- Carries a robot arm on a plinth and houses its shoulder motor. 200 a year, indoors.
- Datum: the arm's vertical axis, plinth at z 0, x to the rear.
- Plinth: M10 bolts at x −52 and 146, y ±97.5; 6 mm pins at x 47, y ±97.5.
- Shoulder drive: 138 mm flange seated at z 196, 114 mm pilot below it, twelve M6 on 125 mm. Its 80 mm square motor hangs to z 81, its plugs reach 54.4 mm from the axis, and it goes in from below.
- On the top face, z 215: a stop block (two M8 at radius 84.5, ±20° from x, an 8 mm dowel between), a hose pipe (M36 x 1.5 at x 148), two M8 lifting eyes.
- Inside, a wiring bracket hangs on four M6 at x 95 and 153, y ±50.
- The protective earth of the 220 V supply ends on an M4 screw in the room's floor, z 18, at x 148, y 0. Its tag needs bare metal.
- Panels close the front at x −75 and the rear at x 169.
- Loads: 568 N m tilt, 270 N m about the axis.

Foot, walls and roof keep one section from front to rear, so I extrude the body in 6063-T6 and mill it. The open ends become the panel openings, with M4 threads in the metal around them.

The room is 134 mm wide and 165 high. The roof is 32 mm thick: the drive's flange sinks 19 mm into it, and the 13 mm left carries the M6 threads and the pilot bore. The same roof takes 16 mm of pipe thread and the lifting eyes. Side walls are 14 mm at the waist and 18 at the top.

A 114 mm hole in the sole lets the motor pass with 2.6 mm beside its plugs; a shallow seat takes a cap.

The foot is 220 mm wide and 18 thick, and stands out beyond the flanks so that the floor bolts go in from above. Eleven shallow grooves run along each flank. The body is powder coated, with the fits masked. The earth screw's thread and a 30 mm spot round it on the room's floor are masked too, since powder under the tag would cut the body off from earth.

The part in CadQuery (millimetres):

```python
"""Base body."""

from math import cos, radians, sin
import cadquery as cq


def polar(radius, angle, centre=(0, 0)):
    return (centre[0] + radius * cos(radians(angle)), centre[1] + radius * sin(radians(angle)))


def circle_of(count, d, start=0, centre=(0, 0)):
    """Points of a bolt circle."""
    return [polar(d / 2, start + k * 360 / count, centre) for k in range(count)]


def mirrored(*points):
    """Each point and its twin across the middle plane."""
    return [(x, side * y) for x, y in points for side in (-1, 1)]


def grid(dx, dy, centre=(0, 0)):
    """The four corners of a hole pattern."""
    return [(centre[0] + i * dx / 2, centre[1] + j * dy / 2) for i, j in ((-1, -1), (1, -1), (1, 1), (-1, 1))]


PITCH = {3: 0.5, 4: 0.7, 5: 0.8, 6: 1, 8: 1.25, 10: 1.5}  # ISO 261 coarse
CLEAR = {3: 3.4, 4: 4.5, 5: 5.5, 6: 6.6, 8: 9, 10: 11}  # ISO 273 medium
PRESS = 0.02
LEAD_IN = 0.5
REAM_STOCK = 0.2
REAM_RUN_OUT = 1.5
O = [(0, 0)]


class SHOULDER:
    length = 42
    adapter_t = 20
    flange_z = 5
    body = 114
    circle = 125
    count = 12
    flange_screw = 6


BASE_FRONT, BASE_REAR, BASE_H = -75, 169, 215
BASE_W, WAIST_W, BASE_CORNER = 170, 162, 5
WAIST_Z, SHOULDER_Z = 70, 150
FOOT_W, FOOT_T, FOOT_CHAMFER = 220, 18, 4
BASE_MID = (BASE_FRONT + BASE_REAR) / 2
FOOT_HOLE, FOOT_HOLES = 11, grid(198, 195, (BASE_MID, 0))  # for M10 floor bolts
FOOT_PIN, FOOT_PINS = 6, mirrored((BASE_MID, FOOT_HOLES[2][1]))
FLUTES, FLUTE_Z, FLUTE_PITCH, FLUTE_W, FLUTE_DEPTH = 11, 22, 4.5, 2, 1.2
BASE_ROOM_W, BASE_ROOF, BASE_ROOM_R = 134, 183, 6
PANEL_SCREWS, PANEL_THREAD = grid(146, 193, (0, 108.5)), 10
SHOULDER_WELL = 140
BASE_PIPE = (148, 0)
BRACKET_SCREWS, BRACKET_SINK_D, BRACKET_SINK = mirrored((95, 50), (153, 50)), 14, 8


class SOLE:  # the J1 motor and the reducer's screws go in through the sole
    hole = 114
    cap = 134
    circle = 124
    sink = 3.5


EYE_THREAD = 8
EYE_DEPTH = 16
BASE_EYES = mirrored((124, 68))


class SHOULDER_STOP:
    inner = 74
    outer = 95
    screw = 8
    spread = 20


class STOP_DOWEL:  # takes the blow off the block's screws
    d = 8
    depth = 11
    at = [((SHOULDER_STOP.inner + SHOULDER_STOP.outer) / 2, 0)]


STOP_THREAD = 14
EARTH_RELIEF_D = 14
EARTH_RELIEF = 6
ARM_Z = 253
ACCESS_PLAY, ACCESS_THREAD, PRY_D, PRY_DEPTH, PRY_ANGLE = 0.8, 9, 10, 1.5, 60  # a notch lets a blade under each cap
PIPE_THREAD = 36
PIPE_PITCH = 1.5
PIPE_TAP_DEPTH = 16


def holes(body, points, d, z0, z1, plane="XY"):
    """Round holes between two levels of a plane."""
    return body.cut(cq.Workplane(plane).workplane(offset=z0).pushPoints(points).circle(d / 2).extrude(z1 - z0))


def countersinks(body, points, d, top_d, face, way):
    """90 degree mouths on holes of d; way is +1 or -1, into the metal."""
    cone = cq.Solid.makeCone(top_d / 2, d / 2, (top_d - d) / 2, dir=cq.Vector(0, 0, way))
    return body.cut(
        cq.Workplane("XY").workplane(offset=face).pushPoints(points).eachpoint(lambda loc: cone.moved(loc), True)
    )


def seats(body, points, d, face, bottom):
    """Fitted bores with a lead-in at the face."""
    body = holes(body, points, d, face, bottom)
    return countersinks(body, points, d, d + 2 * LEAD_IN, face, 1 if bottom > face else -1)


def blind_dowel_holes(body, points, d, face, bottom):
    body = seats(body, points, d, face, bottom)
    return holes(body, points, reamer_drill(d), bottom, bottom + REAM_RUN_OUT * (1 if bottom > face else -1))


def reamer_drill(d):
    return round(d - REAM_STOCK, 1)


def tapped(body, points, m, face, bottom, plane="XY"):
    """Blind threads, drilled two pitches deeper."""
    body = holes(body, points, m, face, bottom, plane)
    return holes(body, points, core(m), bottom, bottom + 2 * PITCH[m] * (1 if bottom > face else -1), plane)


def core(m):
    return round(m - PITCH[m] + 0.01, 1)


def base_section():
    """The extruded section, in (y, z): foot, fluted flanks and one room."""
    length = BASE_REAR - BASE_FRONT
    plane = cq.Workplane("YZ", origin=(BASE_FRONT, 0, 0))
    flank = [
        (FOOT_W / 2, 0),
        (FOOT_W / 2, FOOT_T),
        (WAIST_W / 2, FOOT_T),
        (WAIST_W / 2, WAIST_Z),
        (BASE_W / 2, SHOULDER_Z),
        (BASE_W / 2, BASE_H),
    ]
    outside = (
        plane.polyline(flank + [(-y, z) for y, z in reversed(flank)])
        .close()
        .extrude(length)
        .edges("|X and >Z")
        .fillet(BASE_CORNER)
        .edges("|X")
        .edges(">Y or <Y")
        .edges(">Z")
        .fillet(1)
    )
    flutes = (
        cq.Workplane("YZ", origin=(BASE_FRONT, 0, FLUTE_Z + (FLUTES - 1) * FLUTE_PITCH / 2))
        .rarray(WAIST_W, FLUTE_PITCH, 2, FLUTES)
        .rect(2 * FLUTE_DEPTH, FLUTE_W)
        .extrude(length)
    )
    room = (
        cq.Workplane("YZ", origin=(BASE_FRONT, 0, (FOOT_T + BASE_ROOF) / 2))
        .rect(BASE_ROOM_W, BASE_ROOF - FOOT_T)
        .extrude(length)
        .edges("|X")
        .fillet(BASE_ROOM_R)
    )
    return outside.cut(flutes).cut(room)


def foot_plan():
    return (
        cq.Workplane("XY", origin=(BASE_MID, 0, 0))
        .rect(BASE_REAR - BASE_FRONT, FOOT_W)
        .extrude(BASE_H)
        .edges("|Z")
        .chamfer(FOOT_CHAMFER)
    )


def stop_screws(stop, centre=(0, 0)):
    return [polar((stop.inner + stop.outer) / 2, side * stop.spread, centre) for side in (-1, 1)]


def flange_screws(j):
    return circle_of(j.count, j.circle, 180 / j.count)


def access_screws(a, centre=(0, 0)):
    return circle_of(3, a.circle, 0, centre)


def pry_notch(a, centre=(0, 0)):
    return [polar(a.cap / 2, PRY_ANGLE, centre)]


def access_opening(body, a, centre, face, way, wall):
    """A hole through a wall, with the seat for its cap."""
    seat = face + way * a.sink
    body = holes(body, [centre], a.hole, face, face + way * wall)
    body = holes(body, [centre], a.cap + ACCESS_PLAY, face, seat)
    body = holes(body, pry_notch(a, centre), PRY_D, face, seat + way * PRY_DEPTH)
    return tapped(body, access_screws(a, centre), 3, seat, seat + way * ACCESS_THREAD)


SHOULDER_SEAT = ARM_Z - SHOULDER.length - SHOULDER.adapter_t + SHOULDER.flange_z

part = base_section().intersect(foot_plan())
part = holes(part, FOOT_HOLES, FOOT_HOLE, 0, FOOT_T)
part = seats(part, FOOT_PINS, FOOT_PIN, 0, FOOT_T)
part = seats(part, O, SHOULDER_WELL, BASE_H, SHOULDER_SEAT)
part = seats(part, O, SHOULDER.body, SHOULDER_SEAT, BASE_ROOF)
part = holes(part, flange_screws(SHOULDER), SHOULDER.flange_screw, SHOULDER_SEAT, BASE_ROOF - BASE_ROOM_R)
part = access_opening(part, SOLE, (0, 0), 0, 1, FOOT_T)
part = tapped(part, BASE_EYES, EYE_THREAD, BASE_H, BASE_H - EYE_DEPTH)
part = tapped(part, stop_screws(SHOULDER_STOP), SHOULDER_STOP.screw, BASE_H, BASE_H - STOP_THREAD)
part = blind_dowel_holes(part, STOP_DOWEL.at, STOP_DOWEL.d - PRESS, BASE_H, BASE_H - STOP_DOWEL.depth)
part = holes(part, [BASE_PIPE], PIPE_THREAD, BASE_H, BASE_H - PIPE_TAP_DEPTH)
part = holes(part, [BASE_PIPE], PIPE_THREAD - PIPE_PITCH, BASE_H, BASE_ROOF)
part = holes(part, BRACKET_SCREWS, BRACKET_SINK_D, BASE_H, BASE_H - BRACKET_SINK)
part = holes(part, BRACKET_SCREWS, CLEAR[6], BASE_H - BRACKET_SINK, BASE_ROOF)
part = holes(part, [BASE_PIPE], EARTH_RELIEF_D, 0, EARTH_RELIEF)
part = holes(part, [BASE_PIPE], 4, EARTH_RELIEF, FOOT_T)
part = tapped(part, PANEL_SCREWS, 4, BASE_FRONT, BASE_FRONT + PANEL_THREAD, "YZ")
part = tapped(part, PANEL_SCREWS, 4, BASE_REAR, BASE_REAR - PANEL_THREAD, "YZ")

result = part
```
